This gear turns the hollow input of the reducer at a robot's base. Measure heights from the input's end face.

The input offers a spigot 75.96 mm across and 6 high, a face 111.8 mm across, and six M6 threads, 14 deep, on 96 mm. A fixed 60 mm cable tube passes up the middle. The driving pinion has 22 teeth of module 2, 20° pressure angle, on a parallel axis 110 mm away, with teeth from height 0 to 24. The step is 4:1, and finished backlash 0.14 mm. A casting roofs the space at height 26.

The gear runs at up to 750 rpm in grease, both ways. The worst torque is 290 N m, when the motor's brake stops the arm. Positioning depends on low play. 300 a year.

Four to one on a 22-tooth pinion gives 88 teeth of module 2, 180 mm over the tips. A brake stop puts 290 / 0.088 = 3,300 N on the teeth. Over a 22 mm face that is roughly 170 MPa at the root, which suits case-hardened 16MnCr5. The blank is turned, drilled and hobbed, then hardened.

The 76 mm bore is ground after hardening, because it centres the teeth on the spigot. For that the gear is held by its teeth, which takes out the run-out that hardening leaves. The flanks are then lapped with the pinion, and the two stay a pair. Lapping takes only about 0.01 mm off a flank: it smooths the high spots, but can't remove a larger distortion.

Room above is short. A 112 mm recess, 8 mm deep, leaves a 14 mm web under the six screws. Their heads end at height 20, below the gear's top face at 22 and well under the roof. The 6.6 mm holes lie between bore and recess with room for the heads.

The part in CadQuery (millimetres):

```python
"""J1 centre gear."""

import math
import cadquery as cq

LEAD = 0.5
CLEAR = {6: 6.6}
BACKLASH = 0.07
PRESSURE_ANGLE = 20
J1_GEAR_TEETH = 88
GEAR_MODULE = 2
J1_GEAR_SPIGOT = 76
J1_GEAR_RECESS = 112
J1_GEAR_FLOOR = 14
J1_GEAR_WIDTH = 22


def polar(radius, angle):
    t = math.radians(angle)
    return radius * math.cos(t), radius * math.sin(t)


def half_gap(radius, pitch_radius, module, backlash):
    """Half the angle between two involute flanks, in radians."""
    involute = lambda angle: math.tan(angle) - angle
    base = pitch_radius * math.cos(math.radians(PRESSURE_ANGLE))
    return (math.pi * module / 2 + backlash) / (2 * pitch_radius) - involute(math.radians(PRESSURE_ANGLE)) + involute(math.acos(min(base / radius, 1)))


def turned_blank():
    """The blank with its stepped bore, and a lead-in on each outer edge."""
    outside = GEAR_MODULE * (J1_GEAR_TEETH + 2) / 2
    spigot, recess = J1_GEAR_SPIGOT / 2, J1_GEAR_RECESS / 2
    section = [
        (outside - LEAD, 0),
        (outside, LEAD),
        (outside, J1_GEAR_WIDTH - LEAD),
        (outside - LEAD, J1_GEAR_WIDTH),
        (recess + LEAD, J1_GEAR_WIDTH),
        (recess, J1_GEAR_WIDTH - LEAD),
        (recess, J1_GEAR_FLOOR),
        (spigot + LEAD, J1_GEAR_FLOOR),
        (spigot, J1_GEAR_FLOOR - LEAD),
        (spigot, LEAD),
        (spigot + LEAD, 0),
    ]
    return cq.Workplane("XZ").polyline(section).close().revolve(360, (0, 0, 0), (0, 1, 0))


def tooth_gaps():
    """The gaps between involute teeth, each flank through three of its points; a tooth points to +x."""
    pitch = GEAR_MODULE * J1_GEAR_TEETH / 2
    root, tip = pitch - 1.25 * GEAR_MODULE, pitch + 1.1 * GEAR_MODULE
    radii = [root, root + 0.4 * (tip - root), tip]
    angles = [math.degrees(half_gap(r, pitch, GEAR_MODULE, BACKLASH)) for r in radii]
    left = [polar(r, a) for r, a in zip(radii, angles)]
    right = [polar(r, -a) for r, a in zip(radii, angles)]
    gap = (
        cq.Workplane("XY")
        .moveTo(*left[0])
        .threePointArc(left[1], left[2])
        .lineTo(*right[2])
        .threePointArc(right[1], right[0])
        .threePointArc((root, 0), left[0])
        .close()
        .extrude(J1_GEAR_WIDTH)
        .val()
    )
    return (
        cq.Workplane("XY")
        .polarArray(0, 180 / J1_GEAR_TEETH, 360, J1_GEAR_TEETH)
        .eachpoint(lambda loc: gap.moved(loc))
    )


holes = cq.Workplane("XY").polarArray(96 / 2, 0, 360, 6).circle(CLEAR[6] / 2).extrude(J1_GEAR_FLOOR)

result = turned_blank().cut(holes).cut(tooth_gaps())
```
